Two of these links, one above the other, let a robot's scrubbing head rise and fall without tilting. Each swings on a fixed 7.9 mm pin; taking that as the datum, the head's pin, of the same size, lies 79 mm forward and moves from 12.5 mm below to 12.5 mm above it; over a hollow in the floor it can sink 5 mm further. Both pins are held between lugs 113 mm apart inside, and turn in flanged polymer bushes, 10 mm outside, with flanges 15 mm across and 1 mm thick. The other link's pins are 29 mm away, and a 13 mm spring runs diagonally between the two links at mid-width. On the side away from the other link there is 19 mm of room from the line of the pins, but on the upper link only 10 mm over the last 14 mm before the head's pin, where the head's top plate begins. A sill can push the head back, which loads one link with up to 330 N along its length. The head meets it with two skids, 225 mm to either side of the middle, and one of them can strike alone. The place is wet. With two in each robot, 4,000 a year are needed.

From the pins' positions the link is √(79² + 12.5²) = 80 mm long. Starting as far below level as it ends above, it shifts the head back and forth by only 1 mm, or 2 mm where the head sinks into a hollow.

The link is a yoke of 1.9 mm stainless 304, folded from one blank: two cheeks joined by a web. The web makes both cheeks swing together and so keeps the head level from side to side. It is 36 mm wide, so it ends 22 mm short of each pin and clears the head's top plate, and lies 16 mm off the line of the pins, on the side with room, which leaves the spring's way free. One shape does for both places, turned over for the second.

The yoke is 110 mm wide. With a 1 mm flange on each side it has 1 mm of play between the lugs. The cheeks are 18 mm deep round 10 mm seats, which leaves 15 mm² in each. A sill that is met squarely puts 165 N on each, which gives 11 MPa. If one skid strikes alone, the nearer cheek takes up to 330 × (½ + 225/108) = 850 N, which gives 56 MPa, about a quarter of the 210 MPa at which 304 yields. The seats are reamed after bending, so that they line up.

The part in build123d (millimetres):

```python
"""Head link. A yoke; its pivots lie on the x axis and LINK_L further along y."""

import math
from build123d import *

SIDES = (1, -1)
GAUGE = 1.9
LINK_BUSH = (8, 10, 15, 3)
LINK_L = 80
LINK_W = 110
DOWN = (Align.CENTER, Align.CENTER, Align.MAX)


def fold(point, out, width, t, angle=90, normal=(0, 0, 1)):
    """The bend, of inside radius t, that leaves a sheet's underside at this point, and the plane of the flange beyond it."""
    point, out, normal = Vector(point), Vector(out), Vector(normal)
    edge = out.cross(normal)
    axis = Axis(point + normal * (2 * t if angle > 0 else -t), edge * math.copysign(1, angle))
    section = Face(Wire.make_polygon([point + edge * u * width / 2 + normal * v * t for u, v in ((-1, 0), (1, 0), (1, 1), (-1, 1))]))
    origin = Vector(Vertex(point).rotate(axis, abs(angle)))
    return Solid.revolve(section, abs(angle), axis), Plane(origin, edge, normal.rotate(Axis((0, 0, 0), axis.direction), abs(angle)))


t, inner, top, web = GAUGE, LINK_W / 2 - GAUGE, 16, 36
with BuildPart() as link:
    with Locations((0, LINK_L / 2, top)):
        Box(LINK_W - 4 * t, web, t, align=DOWN)
    add([fold((s * (inner - t), LINK_L / 2, top - t), (s, 0, 0), web, t, -90)[0] for s in SIDES])
    with BuildSketch(Plane.YZ.offset(inner), Plane.YZ.offset(-inner - t)):
        with Locations((LINK_L / 2, 0)):
            SlotCenterToCenter(LINK_L, 18)
            Rectangle(web, top - 2 * t, align=(Align.CENTER, Align.MIN))
        with Locations((0, 0), (LINK_L, 0)):
            Circle(LINK_BUSH[1] / 2, mode=Mode.SUBTRACT)
    extrude(amount=t)

result = link.part
```
